Eleven runs of cable and hose climb the back of the machine's column, in a dry cabinet at up to 35 °C. They need a carrier that keeps them apart and lets each be tied at least every 150 mm. A run is up to 18 mm thick. Heights count from the floor, left and right from the column's centre, seen from the front.

- Pads: on the centre line at 680, 1,050 and 1,420 mm, tapped M6, 10 mm proud.
- Side entries, left and right: sensor cables at 940 mm, 8 mm oil hoses at 1,470 mm.
- An 8 mm air hose turns into the column at 1,580 mm, 24 mm right.
- Two sensor cables leave the column at 550 and 795 mm, 48 mm left, through grommets for 14 mm holes in 2 mm sheet.
- Room: 345 to 1,790 mm high. Between 405 and 495 mm, two motors leave 304 mm of width, centred.

We need 40 a year.

Eleven runs of up to 18 mm have to fit into 304 mm. At a pitch of 24 mm they stay 6 mm apart, and with its walls the tray is 296 mm wide, 4 mm clear of each motor.

It is laser-cut and folded from one blank of galvanised DX51D, 2 mm thick to suit the grommets. In a dry cabinet the zinc needs no paint.

Ten rows, 130 mm apart, have twelve slots each. A tie goes round the 18 mm bridge between two slots, and the pads leave it 10 mm behind the tray. Walls 25 mm high stiffen the 1,340 mm length, which overhangs the top pad by 310 mm.

At both side entries, ears reach out 82 mm and have slots for two ties each. Their tops lie at 36 mm, so whatever crosses passes over the runs, which reach 2 + 18 = 20 mm. A 90 x 40 mm window gives the air hose room to turn.

The part in FreeCAD (millimetres):

```python
"""Column tray. The origin lies on the column's centre line, 1,060 mm above the floor, on the faces of the pads.
x points up, y to the right as seen from the machine's front, and z away from the column."""

import FreeCAD as App
import Part
from FreeCAD import Vector

SIDES = (-1, 1)  # left, right
SKIN = 2
COLUMN_RIBS = (680, 1050, 1420)
TRAY_SIDE, TIE_PITCH, TIE_SLOT = 25, (24, 130), (20, 6)  # tie bridges across and along
COLUMN_TRAY_Z = 1060
COLUMN_TRAY_L = 1340
HOSE_WINDOW_Z = 1580
TRAY_EAR, EAR_TIES, SENSOR_EAR_Z, HOSE_EAR_Z = (50, 230, 36), (170, 210), 940, 1470  # on the column's tray: width, reach, height; its ties, off the middle
GROMMET = (14, 8)
TRAY_GROMMETS = [(-2 * TIE_PITCH[0], z) for z in (550, 795)]
CLEAR = {3: 3.2, 4: 4.5, 5: 5.5, 6: 6.6, 8: 9, 10: 11, 12: 13.5, 16: 17.5, 20: 22}


def drill(d, x, y):
    return Part.makeCylinder(d / 2, SKIN, Vector(x, y, 0))


def outline(corners):
    """A face from (point, radius) pairs; a radius rounds that square corner."""
    ends, arcs = [], []
    for i, (p, radius) in enumerate(corners):
        if not radius:
            ends.append((p, p))
            arcs.append(None)
            continue
        before, after = corners[i - 1][0], corners[(i + 1) % len(corners)][0]
        start = p + (before - p).normalize() * radius
        end = p + (after - p).normalize() * radius
        centre = start + end - p
        middle = centre + (p - centre).normalize() * radius
        ends.append((start, end))
        arcs.append(Part.Arc(start, middle, end).toShape())
    edges = []
    for i, arc in enumerate(arcs):
        if arc:
            edges.append(arc)
        edges.append(Part.LineSegment(ends[i][1], ends[(i + 1) % len(ends)][0]).toShape())
    return Part.Face(Part.Wire(edges))


def symmetric(*right_half):
    return [*right_half, *[(-u, v) for u, v in reversed(right_half)]]


def slot(size, x, y, z=0, angle=0):
    length, width = size
    r = width / 2
    a = length / 2 - r
    wire = Part.Wire([
        Part.LineSegment(Vector(-a, -r, 0), Vector(a, -r, 0)).toShape(),
        Part.Arc(Vector(a, -r, 0), Vector(a + r, 0, 0), Vector(a, r, 0)).toShape(),
        Part.LineSegment(Vector(a, r, 0), Vector(-a, r, 0)).toShape(),
        Part.Arc(Vector(-a, r, 0), Vector(-a - r, 0, 0), Vector(-a, -r, 0)).toShape(),
    ])
    solid = Part.Face(wire).extrude(Vector(0, 0, SKIN))
    solid.rotate(Vector(0, 0, 0), Vector(0, 0, 1), angle)
    solid.translate(Vector(x, y, z))
    return solid


def folded(face, t, start, end):
    """Bent sheet along x. The metal lies left of the line; bends have an inner radius of t."""
    points = [Vector(start, u, v) for u, v in face]
    lefts = [Vector(1, 0, 0).cross((b - a).normalize()) for a, b in zip(points, points[1:])]
    near, far = [], []
    for p, before, after in zip(points, lefts[:1] + lefts, lefts + lefts[-1:]):
        q, turn = p + (before + after) * (t / (1 + before.dot(after))), before.cross(after).x
        bent = abs(turn) > 1e-6
        near.append((p, t + t * (turn > 0) if bent else 0))
        far.append((q, t + t * (turn < 0) if bent else 0))
    return outline(near + far[::-1]).extrude(Vector(end - start, 0, 0))


def tie_rows(length):
    count = int((length - 140) // TIE_PITCH[1]) + 1
    return [TIE_PITCH[1] * (i - (count - 1) / 2) for i in range(count)]


def tie_slots(length, lanes):
    return [slot(TIE_SLOT, x, TIE_PITCH[0] * (i - lanes / 2)) for x in tie_rows(length) for i in range(lanes + 1)]


def channel(length, half):
    return folded(symmetric((-half, TRAY_SIDE), (-half, 0)), SKIN, -length / 2, length / 2)


def cable_tray(length, lanes, screws, ears=()):
    (wide, reach, high), half = TRAY_EAR, lanes * TIE_PITCH[0] / 2 + 16
    bent, cuts = [], []
    for x in ears:  # they carry what leaves the tray sideways
        bent.append(folded(symmetric((-reach, high - SKIN), (-half, high - SKIN), (-half, 0)), SKIN, x - wide / 2, x + wide / 2))
        cuts += [slot(TIE_SLOT, x + i * TIE_PITCH[0] / 2, s * out, high - SKIN, 90) for s in SIDES for out in EAR_TIES for i in (-1, 1)]
    cuts += tie_slots(length, lanes)
    cuts += [drill(CLEAR[6], x, 0) for x in screws]
    return channel(length, half).multiFuse(bent).removeSplitter().cut(cuts)


tray = cable_tray(COLUMN_TRAY_L, 11, [z - COLUMN_TRAY_Z for z in COLUMN_RIBS], [z - COLUMN_TRAY_Z for z in (SENSOR_EAR_Z, HOSE_EAR_Z)])

# upright edges at the tips of the ears
corners = [e for e in tray.Edges if abs(abs(e.CenterOfMass.y) - TRAY_EAR[1]) < 0.01 and e.Length < SKIN + 0.01]
tray = tray.makeFillet(5, corners)

cuts = [slot((90, 40), HOSE_WINDOW_Z - COLUMN_TRAY_Z, TIE_PITCH[0])]
cuts += [drill(GROMMET[0], z - COLUMN_TRAY_Z, x) for x, z in TRAY_GROMMETS]
tray = tray.cut(cuts)

result = tray
Part.show(result)
```
